Design the base of the bracket that carries one crank drive. Take as datum the point straight below the crank axis, on the lane's centreline, level with the tops of two steel cross plates. X runs toward the screw's pivot.

- The cross plates have M6 threads at x = 3 and 98, 18 mm either side of the centreline.
- The bracket's two side plates run from x = −14 to 118, with inner faces 78 mm apart.
- The crank's tail sweeps to 7 mm above the cross plates, 27 to 33 mm from the centreline. The rod arm dips ahead of x = −25.

The push rod presses at x = −79, 93 mm up and 59 mm to one side: 650 N down and 270 N forward at worst. Indoor use; 1,800 a year.

The load tries to lift the rear of the bracket. About the front threads it makes 650 × 82 + 270 × 93 = 78,400 N mm. Over the 95 mm between the rows that is 825 N, or on average 410 N on each rear screw; pressure at the front balances the side offset.

A flat S235 plate, laser cut, is enough: 132 × 78 × 6 mm. It fills the space between the side plates and ends flush with them, so they can be welded along its long edges.

Each rear screw pulls 21 mm from a side plate, which bends the plate with 8.6 N m. A 40 mm strip less its 6.6 mm hole has a section modulus of 200 mm³, so the stress is 43 MPa. The tail allows less than 7 mm of thickness; 6 mm leaves it 1 mm.

The four 6.6 mm holes give the M6 screws some play for lining up the welded bracket.

The model, in CadQuery:

```python
"""Bracket floor, drawn on edge: its width runs along Z, its thickness lies about Y = 0, and the datum's x = 0 is at X = -173."""

import cadquery as cq

THICK = 6
HOLE_M6 = 6.6
BEARER_U = (-170, -75)
BEARER_BOLT = 18
CHEEK_W, BRACKET_FRONT, BRACKET_REAR = 45, -187, -55
CHEEK_IN = CHEEK_W - THICK


def both(values):
    return [side * v for v in values for side in (-1, 1)]


BEARER_HOLES = [(u, w) for u in BEARER_U for w in both([BEARER_BOLT])]

result = (
    cq.Workplane("XZ")
    .center((BRACKET_FRONT + BRACKET_REAR) / 2, 0)
    .rect(BRACKET_REAR - BRACKET_FRONT, 2 * CHEEK_IN)
    .center(-(BRACKET_FRONT + BRACKET_REAR) / 2, 0)
    .pushPoints(BEARER_HOLES)
    .circle(HOLE_M6 / 2)
    .extrude(THICK / 2, both=True)
)
```
